Six push buttons under the roof of a sealed mower chassis need a piece that passes the press through and keeps the hose out.

The roof is 3 mm thick, with six 12.6 mm holes in a row at 17 mm pitch. A circuit board is screwed up from inside, its face 7.4 mm below the roof's inner face. On it, under each hole, stands a click switch 5.1 mm high. Ribs 3 mm deep on the roof form a pocket 106 × 21 mm round the row. Board and roof may press on the part, but the switches must not be held down.

Users have wet or gloved fingers. Expect frost, summer heat and 30,000 pieces a year.

Silicone stays soft from frost to summer heat, so the keys feel alike all year. One pressed mat replaces six separate seals.

It is a tray upside down, 106 × 21 mm, with 2 mm side walls that stand on the board and reach the roof. A bead 0.9 mm high runs round its top. The board's screws press this bead against the roof, and that is the seal.

Each key is 12 mm at its foot, tapers by 3 degrees so that it does not rub in its hole, and stands 2.5 mm above the roof. It hangs in a 1 mm membrane that gives way when pressed. The key is hollow, with a 4 mm stem in the middle that ends 1.1 mm above the switch in the unclamped mat. A gap of 0.2 mm would be too small: the walls already fill the 7.4 mm, so clamping squeezes the mat by the bead's 0.9 mm, and the walls (7.4 mm high, 2 mm thick) give about four times as much as the bead (0.9 mm high, 1 mm thick). The keys sink some 0.7 mm with them, to 1.8 mm above the roof, and would hold the switches down. Of the 1.1 mm, some 0.4 mm stays free after clamping, and 0.2 mm even if the walls took the whole squeeze; a short push still works the switch.

The part in FreeCAD (millimetres):

```python
"""Keymat, drawn unclamped and in its place in the mower: z is the height above the ground.

The roof's inner face lies at z = 195, its outer face at DOME_Z, and the middle of the row at x = 0, y = KEY_Y.
"""

import math
import FreeCAD as App
import Part
from FreeCAD import Vector

WALL = 3
DRAFT = 1  # degrees: on walls
DOME_Z = 198
KEYS = 6
KEY_PITCH = 17
KEY_Y = -18
KEY_D = 12
SWITCH_H, KEY_BEAD = 5.1, 0.9
KEYMAT = (KEYS * KEY_PITCH + 4, KEY_D + 9)
BOARD_T = 1.6
KEY_Z = 186


def tan(degrees):
    return math.tan(math.radians(degrees))


def outline(frame, grow=0, z=0):
    """A rectangle with rounded corners around the row's middle, grown by so much all round."""
    w, l, r = frame
    r += grow
    x, y = w / 2 + grow - r, l / 2 + grow - r
    arcs = []
    for a, b, start in ((1, -1, 270), (1, 1, 0), (-1, 1, 90), (-1, -1, 180)):
        centre = Vector(a * x, KEY_Y + b * y, z)
        turns = [math.radians(start + t) for t in (0, 45, 90)]
        arcs.append([centre + Vector(r * math.cos(t), r * math.sin(t), 0) for t in turns])
    edges = []
    for here, after in zip(arcs, arcs[1:] + arcs[:1]):
        edges.append(Part.Arc(*here).toShape())
        edges.append(Part.LineSegment(here[-1], after[0]).toShape())
    return Part.Wire(edges)


def block(frame, z0, z1, draft=DRAFT, grow=0):
    """An outline drawn from z0 to z1, narrowing on its way by the draft."""
    return Part.makeLoft([outline(frame, grow, z0), outline(frame, grow - abs(z1 - z0) * tan(draft), z1)], True, True)


def pegs(d, z0, z1, draft):
    """A round boss or core pin at each key, d across at z0, narrowing toward z1 by the draft."""
    length = abs(z1 - z0)
    direction = Vector(0, 0, math.copysign(1, z1 - z0))
    return [Part.makeCone(d / 2, d / 2 - length * tan(draft), length, Vector(x, y, z0), direction) for x, y in keys()]


def keys():
    return [((k - (KEYS - 1) / 2) * KEY_PITCH, KEY_Y) for k in range(KEYS)]


foot, ceiling = KEY_Z + BOARD_T, DOME_Z - WALL
frame = (*KEYMAT, 3)

mat = block(frame, foot, ceiling)
mat = mat.fuse(pegs(KEY_D, ceiling - 0.5, DOME_Z + 2.5, 3)).removeSplitter()
mat = mat.makeFillet(1, [e for e in mat.Edges if e.CenterOfMass.z > DOME_Z + 2.49])

bead = block(frame, ceiling - 0.1, ceiling + KEY_BEAD, 10, -0.4)
bead = bead.cut(block(frame, ceiling + KEY_BEAD + 0.1, ceiling - 0.2, 10, -1.4))
mat = mat.fuse(bead)

mat = mat.cut(block(frame, foot - 1, ceiling - 1, DRAFT, -2))
mat = mat.cut(pegs(KEY_D - 3, ceiling - 2, DOME_Z + 0.5, 3))
mat = mat.fuse(pegs(4, DOME_Z + 1, foot + SWITCH_H + KEY_BEAD + 0.2, 2))  # clamping lowers the keys by up to the bead's height

result = mat.removeSplitter()
Part.show(result)
```
